A mobile carrier has three passive pivots that rock a few degrees: two join its chassis halves, one carries a caster beam. Each needs a pin through a fork whose two lugs are at least 12 mm wide and stand 36 mm apart, with 20 mm reamed bores; between them sits an eye with two flanged bronze bushes of 20 mm bore and 15 mm length. Measured from the fork's middle, an M6 set screw enters one lug at 24 mm, on either side depending on the place. The pin may stand out at most 2 mm beyond 30 mm from the middle. The worst load is 5 kN across the pin, indoors and dry, and 600 pins are needed a year.

The pin must carry 5 kN, stay put in the lugs and let the eye rock on it. I turn it from heat-treated 42CrMo4, 19.95 mm across and 60 long, so it fills both lugs. Half the load acts about 14.5 mm from each lug's middle: 36 N m, or 47 MPa in the full section.

The set screw stands in a groove 1 mm deep and 6.5 wide, 24 from the middle. That keeps the pin from wandering, and any burr from the screw stays below the running surface, so the pin still pulls out. The groove lies inside the lug, where little bending is left. I cut one at each end: the pin then has no wrong way round and serves all three places. Chamfers of 0.8 lead it through the bushes.

The part in FreeCAD (millimetres):

```python
"""Pivot pin. For the hinge and the caster rocker; a set screw stands in either groove."""

import FreeCAD as App
import Part
from FreeCAD import Vector

PIVOT_D = 20
PIVOT_L = 60
FORK_GAP = 36
SET_SCREW = (PIVOT_L + FORK_GAP) / 4  # from the middle of a fork to the middle of its lug


def turned(profile):
    """A piece turned about z from corners (radius, z)."""
    points = [Vector(r, 0, z) for r, z in profile]
    face = Part.Face(Part.makePolygon(points + points[:1]))
    return face.revolve(Vector(0, 0, 0), Vector(0, 0, 1), 360)


r, half = PIVOT_D / 2 - 0.025, PIVOT_L / 2
end = [(r, SET_SCREW - 3.25), (r - 1, SET_SCREW - 3.25), (r - 1, SET_SCREW + 3.25), (r, SET_SCREW + 3.25), (r, half - 0.8), (r - 0.8, half), (0, half)]

result = turned([(a, -b) for a, b in reversed(end)] + end)
Part.show(result)
```
